For travel, a grill's lid has to be held shut; for cooking, the same catch must stay up out of the way. Lid and bowl each have a handle with a round bar in its middle.

Datum: the axis of the upper bar. The lower bar's axis is 23 mm below it. Both are 16 mm in diameter, with 54 mm of free length between shoulders. Lugs 2.6 mm wide run 2 mm down from the underside of the upper bar, and can serve as stops.

Your piece stays on the upper bar, swings 90° between shut and open, and holds in both places. The user works it with one finger. The load is the lid's weight at most, about 30 N. It should go on without tools and live outdoors. 30,000 a year.

One springy moulding can be hinge, catch and friction brake. I use glass-filled nylon, and one profile over the whole width of 53.4 mm, which leaves 0.3 mm at each shoulder. The wall is 1.6 mm at mid-width, and a draft of 0.65° thins it to 1.0 mm at the ends.

The top is a clip that wraps about 250° round the upper bar, so it snaps on and stays. At mid-width its radius is 0.15 mm smaller than the bar's, but the draft makes it 0.15 mm larger at the ends, so only the middle 26 mm or so grips. The latch weighs about 8 g, and this light grip still holds it where it is turned. The clip's two ends meet the lugs and stop it at shut and at 90°.

Below, a hook with 0.3 mm of play at mid-width, and 0.6 mm at the ends, reaches 30° past the bottom of the lower bar. To pass it, the tip has to spring about 0.5 mm, which a finger can do. The lid's 30 N pulls 9 mm beside the wall and bends it with 270 N·mm. With the thinner ends that makes about 21 MPa, where this nylon bears some 100 MPa even when moist.

A rib 3 mm deep on the front gives the finger hold. The mould parts at mid-width.

The part in FreeCAD (millimetres):

```python
"""Handle latch, drawn shut.

The origin lies midway between the two bars (here called necks), 11.5 mm below the upper one's axis.
x runs along the bars, z points up and the front is toward -y.
"""

from math import acos, asin, cos, degrees, radians, sin, tan
import FreeCAD as App
import Part
from FreeCAD import Vector

NECK_HALF = 27
NECK_Z = 11.5
NECK_R = 8
NECK_LUG = 2.6
LATCH_WALL, LATCH_RIB, LATCH_SWING, LATCH_GRIP, LATCH_PLAY, LATCH_HOOK = 1.6, (3, -5), 90, 0.15, 0.3, 30  # the hook reaches so many degrees past centre


def arc(z, r, start, end):
    """Start, middle and end of an arc about (0, z)."""
    return [(r * cos(radians(a)), z + r * sin(radians(a))) for a in (start, (start + end) / 2, end)]


def chain(x, turns):
    """A closed wire through corners (one point) and arcs (three points)."""
    turns = [[Vector(x, y, z) for y, z in turn] for turn in turns]
    edges = []
    for turn, following in zip(turns, turns[1:] + turns[:1]):
        if len(turn) > 1:
            edges.append(Part.Arc(*turn).toShape())
        edges.append(Part.LineSegment(turn[-1], following[0]).toShape())
    return Part.Wire(edges)


def latch_section(x, inset):
    """A clip round the upper neck with a bead that meets its lugs, a tongue with a finger rib, and a hook under the lower neck."""
    (clip_in, clip_out), (hook_in, hook_out) = ((r + inset, r + LATCH_WALL - inset) for r in (NECK_R - LATCH_GRIP, NECK_R + LATCH_PLAY))
    lug = degrees(asin((NECK_LUG / 2 + inset) / NECK_R)) + 0.5
    start, end, tip, root = LATCH_SWING - 90 + lug, 270 - lug, 270 + LATCH_HOOK - degrees(inset / NECK_R), 180 + degrees(acos(clip_in / clip_out))
    (reach, low), high = LATCH_RIB, LATCH_RIB[1] + LATCH_WALL
    rib = [[(-hook_out - out, z)] for out, z in ((0, low + inset), (reach, low + inset), (reach, high - inset), (0, high - inset))]
    return chain(x, [arc(NECK_Z, clip_in, start, end), arc(NECK_Z, clip_out, end, root), arc(-NECK_Z, hook_in, 180, tip), arc(-NECK_Z, hook_out, tip, 180),
                     *rib, arc(NECK_Z, clip_out, 180, 45), arc(NECK_Z, clip_out + 1.4, 32, start)])


sections = [latch_section(x, abs(x) * tan(radians(0.65))) for x in (0.3 - NECK_HALF, 0, NECK_HALF - 0.3)]
latch = Part.makeLoft(sections, True, True)

result = latch
Part.show(result)
```
